A pool robot's float handle can be set askew. Each of its two pivots slides in a level slot, and a thumb-operated latch behind the slot must hold it at four places. 10,000 latches a year.

Datum: the point midway between the robot's two roller axes; x outward, y along the slot, z up, mm.

- Pivot: shank 11 wide, round below its middle and square above, with its middle at z 158, to stop at 4.5° and 13° each way about the robot's vertical axis.
- Room for the locking part: x 169.3 to 173, between the pivot's flange and the plate.
- Guides: two bosses, Ø5.6, at y ±28, z 178, with 9 mm washers at x 165.
- Spring: Ø7, at x 166.3, standing on a fixed foot at z 170 and 21 long when fitted; it pushes up. The foot is 12 wide, from z 168 to 175, and stands out of the wall through the locking part.
- Thumb window: 28.8 wide, from z 178 up, in a wall whose outer face is x 176.
- Release: 6.5 down.
- A push on the handle must not release it. The slot carries the handle's lift, up to 270 N with the robot full of water.
- It works under water, with grit.

Acetal slides well when wet and needs no grease. One moulding combines the locking plate, the guides and the button.

The plate is 2.7 mm thick, inside the 3.7 mm available. Its lower part is a comb with four round seats of 12.2 mm, at y ±13.6 and ±39.9. The teeth reach up to the pivot's middle, z 158. A push along the slot therefore meets them squarely and can't cam the latch down.

Above the seats runs an open channel, 12.6 mm high. When the button is pressed 6.5 mm, the channel comes level with the pivot and leaves 0.6 mm above it, so it slides freely.

The comb hangs from two posts, beside the channel, and each takes half of a push along the slot. The handle's 270 N, pulled along the slot, puts 135 N on each latch. A channel of 98 mm, with the plate's shoulders at z 168, would leave posts of only 2.4 mm at the channel's upper corners. Over a height of 12.6 mm that is 3.15 mm times the push, on a section of 2.6 mm³, and acetal's yield of 65 MPa is reached at about 54 N.

The channel is therefore 93 mm long and the shoulders are at z 172, which makes the posts at least 6.4 mm wide, a section of 18.4 mm³. The lower edge is at z 144, so the web under the seats is 7.9 mm deep, a section of 28 mm³. Even over the full 22.6 mm from the channel's top to the middle of the web, post and web take 5.65 mm times the push. The posts yield first, at about 210 N. At 13° the pivot reaches y 45.6, and the channel's end still clears it by 0.9 mm.

Two slots, 12.1 mm long, run on the 5.6 mm bosses and limit the travel to 6.5 mm. The button is hollow, which keeps its walls thin, and the spring's upper end sits in a pocket inside it. The button's face stands 0.8 mm proud of the wall, where a thumb finds it.

The model, in CadQuery:

```python
"""Skew latch. A plate behind the slot, with a button on top and a comb whose teeth reach the pivot's middle, so that no push on the handle can cam it down."""

import math
import cadquery as cq

TOWER_X = 176
PIVOT_Z = 158
PIVOT_D = 11
SLOT_Y = 48
SKEW_SETTINGS = (-13, -4.5, 4.5, 13)
LATCH_X, LATCH_T, LATCH_TRAVEL, BUTTON_Y, BUTTON_Z = 170.2, 2.7, 6.5, 14, (185, 204.5)
LATCH_BACK = 165.3
LATCH_GUIDE = (28, 178)
SPRING_X = 166.3
SPRING_Z = (170, 191)
BOTH = (1, -1)


def tan(degrees):
    return math.tan(math.radians(degrees))


def drafted(y0, y1, z0, z1, r, *sections):
    """A block with rounded corners, lofted along x through sections (x, inset)."""
    sketches = []
    for x, inset in sections:
        sketch = cq.Sketch().rect(abs(y1 - y0) - 2 * inset, z1 - z0 - 2 * inset)
        if r:
            sketch = sketch.vertices().fillet(r - inset)
        sketches.append(sketch.moved(cq.Location(cq.Vector((y0 + y1) / 2, (z0 + z1) / 2, x))))
    return cq.Workplane("YZ").placeSketch(*sketches).loft(ruled=True)


(guide_y, guide_z), face, (low, high) = LATCH_GUIDE, LATCH_X + LATCH_T, BUTTON_Z

latch = (
    cq.Workplane("YZ", origin=(LATCH_X, 0, 0))
    .polyline([(53, 144), (53, 172), (38, 192), (-38, 192), (-53, 172), (-53, 144)])
    .close()
    .extrude(LATCH_T)
)
latch = latch.edges("|X").edges("not <Z").fillet(4)
latch = latch.edges("|X").edges("<Z").fillet(3)

# the posts beside it carry the comb
slot_height = PIVOT_D / 2 + LATCH_TRAVEL + 0.6
latch = latch.cut(
    cq.Workplane("YZ", origin=(LATCH_X, 0, PIVOT_Z + slot_height / 2))
    .rect(2 * SLOT_Y - 3, slot_height)
    .extrude(LATCH_T)
    .edges("|X")
    .fillet(1)
)
latch = latch.cut(
    cq.Workplane("YZ", origin=(LATCH_X, 0, PIVOT_Z))
    .pushPoints([(face * tan(skew), 0) for skew in SKEW_SETTINGS])
    .circle(PIVOT_D / 2 + 0.6)
    .extrude(LATCH_T)
)
latch = latch.cut(
    cq.Workplane("YZ", origin=(LATCH_X, 0, 178))
    .rect(13.4, 2 * (SPRING_Z[1] - 178))
    .extrude(LATCH_T)
)

# on the side plate's two bosses
for s in BOTH:
    slot = (s * guide_y - 3, s * guide_y + 3, guide_z - 2.8, guide_z + LATCH_TRAVEL + 2.8, 2.8)
    latch = latch.union(
        drafted(*slot, (LATCH_BACK, -1.9 + (LATCH_X - LATCH_BACK) * tan(1)), (LATCH_X, -1.9))
    )
    latch = latch.cut(drafted(*slot, (LATCH_BACK, -(face - LATCH_BACK) * tan(0.5)), (face, 0)))

start, end = SPRING_X - 4, TOWER_X + 0.8
button = drafted(
    -BUTTON_Y, BUTTON_Y, low, high, 2,
    (start, (LATCH_X - start) * tan(1)),
    (LATCH_X, 0),
    (end, (end - LATCH_X) * tan(1)),
)
latch = latch.union(button.faces(">X").edges().fillet(1.5))

pockets = [
    (-4, 4, low - 10, SPRING_Z[1], 0),
    (-BUTTON_Y + 2.4, BUTTON_Y - 2.4, SPRING_Z[1] + 2.4, high - 2.4, 1),
]
pockets += [(s * 6.4, s * (BUTTON_Y - 2.4), low + 2.4, SPRING_Z[1], 0) for s in BOTH]
start, end = SPRING_X - 5, TOWER_X - 2
for pocket in pockets:
    latch = latch.cut(drafted(*pocket, (start, 0), (end, (end - start) * tan(0.7))))

result = latch
```
